Design the hub on which a tracked vehicle's suspension arm turns; 400 are wanted a year. It is welded into the arm, a 10 mm steel plate whose near face lies 9.4 mm from the hub's inner end, the datum here. Two flanged plain bushes, 23 mm outside and 20 mm inside, go in from the ends. Each has a 30 mm flange and reaches 20 mm in. They run on a fixed 20 mm pin. The wheel pushes up with 2,250 N at 84.4 mm from the datum, while spring and buffer press the arm down at 14.4 mm, with up to 3,150 N in all, as the spring stands nearer the pin than the wheel does. For a long life in mud the bushes should stay below 12 MPa. Outward there are 150 mm of room, and the next arm's pin is 52 mm away.

Load and support lie 70 mm apart, so the hub must resist 2,250 x 70 = 157 N m of tilt, and its length decides the pressure on the bushes. At 68 mm their middles are 48 mm apart. Taken about the outer bush, the inner one then carries (3,150 x 43.6 + 2,250 x 26.4) / 48 = 4.1 kN on 20 x 20 mm, or about 10 MPa. The outer one carries 3.2 kN, or 8 MPa. At 50 mm the inner one would see 15 MPa, over the limit.

The outside is 34 mm. That backs the 30 mm flanges fully, leaves a wall of 5.5 mm round the bushes and keeps 18 mm between neighbouring hubs.

S355 bar welds well to the arm. The piece is a plain turned sleeve with one 23 mm bore from end to end, so that both bushes line up. The bore is reamed to H7 after the arm is welded on, as the weld sits close to one bush and would shrink a finished seat. Chamfers of 1 mm lead the bushes in.

CAD program (CadQuery, mm):

```python
"""Arm boss."""

import cadquery as cq

BOSS_D, BOSS_L = 34, 68  # it reaches out beside the wheel: the wheel's load puts 10 MPa on the inner bush and 8 MPa on the outer one
BUSH_OD = 23

# bore H7, for the bushes
result = (
    cq.Workplane("XY")
    .circle(BOSS_D / 2)
    .extrude(BOSS_L)
    .faces("<Z or >Z")
    .edges()
    .chamfer(0.3)
    .cut(cq.Workplane("XY").circle(BUSH_OD / 2).extrude(BOSS_L))
    .faces("<Z or >Z")
    .edges(cq.selectors.RadiusNthSelector(0))
    .chamfer(1)
)
```
